Output shaft of a servo, 3.48 N·m at stall, 20,000 a year. Heights are from the servo's underside.

- Bearings: 5 mm bore from 23 to 26, 6 mm bore from 38.1 to 41.6.
- Drive: 12-tooth pinion, module 0.4, 20°, shift +0.45, centres 10.8 mm, teeth from 30.55 to 35.4; reduction 3.5; 414 N. Two wheels on the pinion's axis overlap this one, above 35.4 and from 27.4 to 28.4, and come within 3.4 mm of the shaft's axis.
- Horn: 25 V teeth, 5.9 mm across, 5.35 at the roots, from 43.5 to 47.5, clamped from the side; 139 N sideways.
- Seal: 6 × 0.8 mm O-ring at 42.45.
- Stops: two fixed plastic faces, radius 5.6 to 7.9, heights 26 to 30.2, each 1.2 mm beyond the radius at 95° from mid travel. The shaft must meet them at stall.
- From below: a plastic coupler, 4.5 mm long. Its foot, 3.78 mm across and 2 mm long, is pressed in, with a cross key 1.58 mm wide and 1 mm high; the sleeve above is 3.5 mm across and stands free.

Spline, wheel, shaft and stop have to act as one piece under 3.48 N·m. A lug on one side cannot be turned, so the blank is metal injection moulded in 16MnCr5 with lug and spline in place. The 42 wheel teeth are then hobbed, the piece is case-hardened, and both journals are ground 0.01 mm under their bearings' bores. It is blackened last.

The wheel is 4.3 mm wide. The lug is a 2.4 mm web joining the shaft and the wheel's underside, out to radius 7.7. It meets a stop on 8.5 mm², 62 MPa at stall.

A tapered core, 2.7 mm where it opens into the coupler's hole at 28, thins the heavy shaft and ends at 44, so the spline's tip stays closed. At the spline's root the torque gives about 120 MPa. The lower end has the coupler's hole and key slot. The upper shoulder, at 38.0, leaves 0.1 mm of end play.

The model, in CadQuery:

```python
"""Output gear."""

from math import acos, cos, radians, sin, tan
import cadquery as cq

HEIGHT = 42.5
DRAFT = 0.5  # degrees a side, on the shaft's core
PRESSURE_ANGLE = 20


class Gear:
    def __init__(self, module, teeth, shift, topping=0, thinner=0.02):
        self.module, self.teeth, self.shift, self.topping, self.thinner = module, teeth, shift, topping, thinner


OUTPUT_WHEEL = Gear(0.4, 42, -0.45, 0, 0.01)


def tip_d(gear):
    return gear.module * (gear.teeth + 2 + 2 * (gear.shift - gear.topping))


def root_d(gear):
    return gear.module * (gear.teeth - 2.5 + 2 * gear.shift)


LEAD_IN = 0.3
CEILING_Z = 38.1
WELL_Z = 26
OUTPUT_WHEEL_Z, END_PLAY = (30.7, 35), 0.1
JOURNAL_PLAY = 0.01
EDGE = 0.15  # chamfer at the end of the lower journal
UPPER_BEARING, LOWER_BEARING = (6, 13, 3.5), (5, 11, 3)
UPPER_SHOULDER_D, LOWER_SHOULDER_D, SHOULDER_R, CORE_D, CORE_TOP = 6.5, 5.8, 0.3, 2.8, 44
LUG_R, LUG_T, LUG_Z, LUG_ROOT_R = 7.7, 2.4, 26.2, 0.5  # meets a stop on 8.5 mm2: 62 MPa at stall
COUPLER_D = 3.7
COUPLER_HOLE_L = 5
KEY_W = 1.5
KEY_H = 1
SPLINE_TEETH, SPLINE_D, SPLINE_ROOT_D, SPLINE_LAND, SPLINE_Z = 25, 5.9, 5.35, 0.1, (43.5, 47.5)
LOWER_BEARING_Z = WELL_Z - LOWER_BEARING[2]


def span(heights):
    return heights[1] - heights[0]


def teeth(gear, heights):
    """Involute teeth, the first on +X."""
    count, pitch_r = gear.teeth, gear.module * gear.teeth / 2
    base_r, root_r, tip_r = pitch_r * cos(radians(PRESSURE_ANGLE)), root_d(gear) / 2, tip_d(gear) / 2
    thickness = gear.module * (radians(90) + 2 * gear.shift * tan(radians(PRESSURE_ANGLE))) - gear.thinner

    def involute(r):
        pressure = acos(min(base_r / r, 1))
        return tan(pressure) - pressure

    def point(r, side, tooth=0):
        turn = radians(360 * tooth / count) + side * (thickness / (2 * pitch_r) + involute(pitch_r) - involute(r))
        return r * cos(turn), r * sin(turn)

    foot_r = max(base_r, root_r)
    radii = [foot_r + (tip_r - foot_r) * k / 4 for k in range(5)]
    outline = cq.Workplane("XY", origin=(0, 0, heights[0])).moveTo(*point(root_r, -1))
    for k in range(count):
        if foot_r > root_r:
            outline = outline.lineTo(*point(foot_r, -1, k))
        outline = outline.spline([point(r, -1, k) for r in radii[1:]], includeCurrent=True)
        outline = outline.threePointArc(point(tip_r, 0, k), point(tip_r, 1, k))
        outline = outline.spline([point(r, 1, k) for r in radii[-2::-1]], includeCurrent=True)
        if foot_r > root_r:
            outline = outline.lineTo(*point(root_r, 1, k))
        outline = outline.threePointArc(point(root_r, 0, k + 0.5), point(root_r, -1, k + 1))
    return outline.close().extrude(span(heights))


def serration():
    """The spline's V teeth, the first on +X, with a narrow land at each tip and root."""
    corners = []
    for k in range(2 * SPLINE_TEETH):
        radius = (SPLINE_ROOT_D if k % 2 else SPLINE_D) / 2
        turn = radians(180 * k / SPLINE_TEETH)
        for y in (-SPLINE_LAND / 2, SPLINE_LAND / 2):
            corners.append((radius * cos(turn) - y * sin(turn), radius * sin(turn) + y * cos(turn)))
    return cq.Workplane("XY", origin=(0, 0, SPLINE_Z[0])).polyline(corners).close().extrude(span(SPLINE_Z))


def turned(*corners):
    """A round piece, from the (diameter, z) corners of half its section."""
    return cq.Workplane("XZ").polyline([(d / 2, z) for d, z in corners]).close().revolve(360, (0, 0, 0), (0, 1, 0))


LOWER_JOURNAL, UPPER_JOURNAL = LOWER_BEARING[0] - JOURNAL_PLAY, UPPER_BEARING[0] - JOURNAL_PLAY
SHOULDER_Z, JOURNAL_TOP = CEILING_Z - END_PLAY, SPLINE_Z[0] - LEAD_IN

low, high = LOWER_JOURNAL, UPPER_JOURNAL
spline = serration().cut(
    turned((SPLINE_D - 2 * LEAD_IN, SPLINE_Z[1]), (SPLINE_D + 2 * LEAD_IN, SPLINE_Z[1] - 2 * LEAD_IN), (SPLINE_D + 2 * LEAD_IN, SPLINE_Z[1]))
)
# Two journals, ground to slip into the bearings, and their shoulders; the O-ring runs on the upper one
shaft = turned(
    (0, LOWER_BEARING_Z), (low - 2 * EDGE, LOWER_BEARING_Z), (low, LOWER_BEARING_Z + EDGE), (low, WELL_Z),
    (LOWER_SHOULDER_D, WELL_Z), (LOWER_SHOULDER_D + 0.1, OUTPUT_WHEEL_Z[0]), (UPPER_SHOULDER_D + 0.04, OUTPUT_WHEEL_Z[1]),
    (UPPER_SHOULDER_D, SHOULDER_Z), (high, SHOULDER_Z), (high, JOURNAL_TOP), (SPLINE_D + 0.02, SPLINE_Z[0]), (0, SPLINE_Z[0]),
)
gear = shaft.union(teeth(OUTPUT_WHEEL, OUTPUT_WHEEL_Z)).union(spline)
gear = (
    gear.edges("%CIRCLE")
    .filter(lambda e: e.radius() < UPPER_SHOULDER_D and min(abs(e.Center().z - z) for z in OUTPUT_WHEEL_Z) < 0.01)
    .fillet(SHOULDER_R)
)

# The stop lug, a web between the shaft and the underside of the wheel
lug = (
    cq.Workplane("YZ", origin=(0, 0, OUTPUT_WHEEL_Z[0]))
    .moveTo(-LUG_T / 2, LUG_Z - OUTPUT_WHEEL_Z[0])
    .lineTo(LUG_T / 2, LUG_Z - OUTPUT_WHEEL_Z[0])
    .lineTo(LUG_T / 2, -LUG_ROOT_R)
    .tangentArcPoint((LUG_ROOT_R, LUG_ROOT_R))
    .lineTo(LUG_T, 0)
    .lineTo(LUG_T, 1)
    .lineTo(-LUG_T, 1)
    .lineTo(-LUG_T, 0)
    .lineTo(-LUG_T / 2 - LUG_ROOT_R, 0)
    .tangentArcPoint((LUG_ROOT_R, -LUG_ROOT_R))
    .close()
    .extrude(-LUG_R)
    .intersect(cq.Workplane("XY").circle(LUG_R).extrude(HEIGHT))
)
gear = gear.union(lug)

# The coupler's hole and key slot, and the cored shaft
bottom = cq.Workplane("XY", origin=(0, 0, LOWER_BEARING_Z))
gear = (
    gear.cut(bottom.circle(COUPLER_D / 2).extrude(COUPLER_HOLE_L))
    .cut(bottom.circle(CORE_D / 2).extrude(CORE_TOP - LOWER_BEARING_Z, taper=DRAFT))
    .cut(bottom.box(2 * low, KEY_W, KEY_H, centered=(True, True, False)))
)

result = gear
```
